Users of a motorised lab jack set its height by hand when the power is off, by turning the stepper's rear shaft. That shaft is 5 mm in diameter and stands 13 mm out of the motor's rear face, with a flat 2 mm from its axis that starts 2 mm from the face. Turning it takes an estimated 0.1 N m at most. In normal use the knob spins with the motor at up to 600 rpm, in reach of hands and sleeves. It may stand up to 20 mm out from the motor and must come off for service. It is wiped with ethanol. We make 300 jacks a year.

A 30 mm rim brings 0.1 N m down to 100 / 15 = 6.7 N at the fingertips. Because the knob spins under power, the rim is plain and round, with chamfered edges and no crank or lobes that could catch a sleeve.

I turn it from 6061 and anodise it. The rim is 10 mm wide, on a 14 mm hub 7 mm long. The hub leaves 4.5 mm of wall for an M3 set screw, 3.5 mm from its end, which presses on the shaft's flat; a 4 mm screw then sits 1 mm below the surface.

Mounted 1.5 mm off the motor, the knob takes 11.5 mm of shaft. The 5 mm bore is blind and 13 mm deep, so the shaft doesn't bottom in it and the outer face stays closed. The whole knob stands 18.5 mm out from the motor.

The part in build123d (millimetres):

```python
"""Knob."""

from build123d import *

EDGE = 0.5
MOTOR_SHAFT = 5
KNOB_D, KNOB_T, KNOB_HUB_D, KNOB_HUB_L, KNOB_DEEP, KNOB_SET = 30, 10, 14, 7, 13, 3.5
LOW = (Align.CENTER, Align.CENTER, Align.MIN)

with BuildPart() as knob:
    with Locations((0, 0, KNOB_HUB_L)):
        Cylinder(KNOB_D / 2, KNOB_T, align=LOW)
    chamfer(knob.edges().filter_by(GeomType.CIRCLE), EDGE)
    Cylinder(KNOB_HUB_D / 2, KNOB_HUB_L, align=LOW)
    Cylinder(MOTOR_SHAFT / 2, KNOB_DEEP, align=LOW, mode=Mode.SUBTRACT)
    with Locations(Location((0, KNOB_HUB_D / 2, KNOB_SET), (-90, 0, 0))):
        Hole(3 / 2, KNOB_HUB_D / 2)

result = knob.part
```
